- Two folded channels meet end to end in a drone's hub, at an angle. This piece carries the force of one flange across to the other.
- Datum: the point where the channels' backs would meet. Each back leaves it at 12.2° from the straight line, toward the side that the flanges point to.
- The flanges are 24 mm deep and 2.5 mm thick, with 2.5 mm inside bend radius. The piece lies flat on their inner faces.
- Each flange has four 4.9 mm holes, 19.7, 39.7, 59.7 and 79.7 mm from the datum along the back and 14.5 mm in from it.
- An arm clamp begins 99.7 mm from the datum.
- It must bear what a flange bears before yielding, about 9.3 kN in pull or push.
- 80 a year.

A flat V is enough, since both flanges lie in one plane. I cut it by laser from 3 mm 6061-T6.

The strip is 18 mm wide and centred on the holes, so it starts 5.5 mm from the channel's back. The bend ends at 5 mm, and the strip lies flat without riding up on it. Across a hole, (18 - 4.9) x 3 = 39 mm² remain. At 276 MPa that bears 10.8 kN, more than the flange does.

Each leg ends 10 mm beyond its last hole, two rivet diameters, and stays 10 mm short of the clamp. The force turns at the elbow, so both edges are rounded there to 18 mm and leave no sharp inner corner. The V is symmetrical and can be laid in either way up, so one shape serves upper and lower flanges. It is tumbled to take off the burr and then anodised.

The model, in build123d:

```python
"""Spar tie. Lies inside the flanges of two spars; its origin is where their backs would meet."""

from math import cos, radians, sin
from build123d import *

POD_Y = 1825
TOE = 12.2  # long arms spread from the hub's axis
HUB_H, CLAMP_PLAY, CLAMP_END_PLAY = 54, 0.25, 0.5  # mid-plane to each hub plate; clamp to plate and flange; clamp to the spar's web
HUB_CLAMP = dict(width=119, height=HUB_H - CLAMP_PLAY, thick=12, bolt=6, bolt_y=52, window=14, window_at=(34, 39))
SPAR_T = 2.5
SPAR_Y = HUB_CLAMP["width"] / 2 + CLAMP_END_PLAY + SPAR_T  # arm's axis to the back of the web
SPAR_RIVET_IN = 14.5
TIE_W, TIE_T, TIE_END, TIE_RIVETS = 18, 3, -1791, (-1861, -1841, -1821, -1801)
LARGE_RIVET = (4.8, 10.1, 7)
RIVET_PLAY = 0.1
SPAR_RIVET_HOLE = LARGE_RIVET[0] + RIVET_PLAY


def spot(frame, *point):
    return (frame * Pos(*point)).position


WAIST_X = -(POD_Y + SPAR_Y * sin(radians(TOE))) / cos(radians(TOE))  # along an arm, where the backs of two spars would meet
WAIST_LEG = Rot(0, 0, 90 - TOE)

edges = SPAR_RIVET_IN - TIE_W / 2, SPAR_RIVET_IN + TIE_W / 2
with BuildPart() as tie:
    with BuildSketch() as outline:
        Polygon(*[(edge / cos(radians(TOE)), 0) for edge in edges], *[spot(WAIST_LEG, TIE_END - WAIST_X, -edge, 0) for edge in reversed(edges)], align=None)
        with Locations(*[spot(WAIST_LEG, x - WAIST_X, -SPAR_RIVET_IN, 0) for x in TIE_RIVETS]):
            Circle(SPAR_RIVET_HOLE / 2, mode=Mode.SUBTRACT)
        mirror(about=Plane.XZ)
        fillet(outline.vertices().filter_by(lambda v: abs(v.Y) < 0.01), TIE_W)
    extrude(amount=TIE_T / 2, both=True)

result = tie.part
```
